- Holds a gear or bearing on the end of its shaft, under one M6 socket screw with a 10 mm head.
- One size has to serve five places in each arm; 750 a year.
- Three pinions and a wheel: bores 19 and 24 mm. The shaft ends 0.5 mm below the face that is held. The 24 mm bores have a keyway 8 mm wide.
- The pinions' faces lie in pockets 31 mm across.
- One ball bearing: bore 20 mm, inner ring 28.6 mm across at its face. Nothing may touch what lies outside that.
- Clamping force 9 kN; spur gears add no thrust.
- Runs in grease.

Five places share one washer, so the tightest of them sets its diameter. At 28 mm it stays on the bearing's 28.6 mm inner ring, drops into the 31 mm pockets, and still overlaps a 24 mm bore by 2 mm all round. Less the keyway, that ring has about 147 mm², so 9 kN presses with 61 MPa.

The shaft end doesn't support it, so it bends like a small plate. Across its 6.6 mm hole I reckon about 25 N m / 81 mm³ = 310 MPa at 4.76 mm thickness. Mild steel would yield at that; C45 holds.

It is a flat disc with one hole, laser cut from plate and zinc plated. Both sides are alike, so it can't be fitted wrongly.

The part in CadQuery (millimetres):

```python
"""End washer."""

import cadquery as cq

CLEAR = {3: 3.4, 4: 4.5, 5: 5.5, 6: 6.6, 8: 9, 10: 11, 12: 13.5, 16: 17.5, 20: 22, 24: 25}  # ISO 273
WASHER_D, WASHER_T = 28, 4.76  # holds a gear on its shaft, under an M6 screw

result = cq.Workplane("XY").circle(WASHER_D / 2).circle(CLEAR[6] / 2).extrude(WASHER_T)
```
